Mount a small gear motor on a flat aluminium floor, lying down, so that it drives a parallel shaft by toothed belt. Datum: the motor's front face, its axis and the floor 30 mm below the axis.
- Motor: 1.1 kg, 52 mm diameter, 26 mm pilot, four M5 threads on a 40 mm circle.
- Its pulley, 35 mm over the flanges, lies 7 to 35 mm in front of the face; the belt lies from 9.5 to 24.5 mm and leaves sideways.
- The floor has M4 threads 22 mm each side of the axis, 32 and 46 mm in front of the face.
- Pillars 7 mm across flats stand 41 mm each side, 48 mm in front. A cover lies 60 mm over the floor.

The belt is tightened by moving the motor about 3 mm each way. Belt pull reaches 500 N. We make 300 a year.

The motor bolts to an upright face and the floor is flat, so one bend is enough: 3 mm S235, laser-cut, folded and zinc plated, 64 mm wide.

The foot runs forwards under the pulley, 53 mm long. That puts its four screws in front of the belt and outside the pulley's flanges, where a key reaches them from above with motor and belt in place. Their slots are 11 mm long and lie across the motor's axis, so the motor slides 3.5 mm each way to tighten the belt. At full slide the bracket still clears the pillars.

The belt pulls parallel to the upright, the way a 64 mm wide plate is stiff. At worst the 500 N runs in the upper strand, 16 mm over the axis. At 46 mm height that is 23 N m, or about 520 N between the left and right screws. The slots lie along the pull, so friction alone holds the bracket there: tightened to 2 N m, each M4 screw clamps with about 2.5 kN and holds some 370 N at a friction of 0.15. The pull, 22 mm behind the middle of the four screws, asks up to 200 N of each. The upright is 56 mm high and stays 4 mm under the cover. Its bore is 0.4 mm over the motor's pilot.

CAD program (CadQuery, mm):

```python
"""Gear bracket. The motor's front face lies on y = 60, the floor on z = 150 and the motor's axis at x = 0, z = 180. Forwards from the motor is +y, against FRONT."""

import cadquery as cq

BRACKET_T = 3
PAN_Z = 146
PAN_T = 4
PAN_TOP = PAN_Z + PAN_T
GEAR_Y, GEAR_Z, GEAR_PILOT, GEAR_PCD, GEAR_FOOT = 60, 180, 26, 40, (22, (92, 106))  # conveyor motor
CLEAR = {3: 3.4, 4: 4.5, 5: 5.5, 6: 6.6, 8: 9}

GEAR_FOOT_SCREWS = [(s * GEAR_FOOT[0], y) for s in (-1, 1) for y in GEAR_FOOT[1]]

top = GEAR_Z + 26
front = GEAR_FOOT[1][1] + 7
bend = 2 * BRACKET_T  # outer radius

bracket = (
    cq.Workplane("YZ")
    .moveTo(GEAR_Y, top)
    .lineTo(GEAR_Y, PAN_TOP + bend)
    .tangentArcPoint((GEAR_Y + bend, PAN_TOP), relative=False)
    .lineTo(front, PAN_TOP)
    .lineTo(front, PAN_TOP + BRACKET_T)
    .lineTo(GEAR_Y + bend, PAN_TOP + BRACKET_T)
    .tangentArcPoint((GEAR_Y + BRACKET_T, PAN_TOP + bend), relative=False)
    .lineTo(GEAR_Y + BRACKET_T, top)
    .close()
    .extrude(32, both=True)
)
bracket = (
    bracket.copyWorkplane(cq.Workplane("XZ", origin=(0, GEAR_Y, GEAR_Z)))
    .pushPoints([(0, 0)])
    .hole(GEAR_PILOT + 0.4, BRACKET_T)
    .polarArray(GEAR_PCD / 2, 45, 360, 4)
    .hole(CLEAR[5], BRACKET_T)
)
bracket = (
    bracket.copyWorkplane(cq.Workplane("XY", origin=(0, 0, PAN_TOP)))
    .pushPoints(GEAR_FOOT_SCREWS)
    .slot2D(11, CLEAR[4])
    .cutBlind(BRACKET_T)
)

result = bracket
```
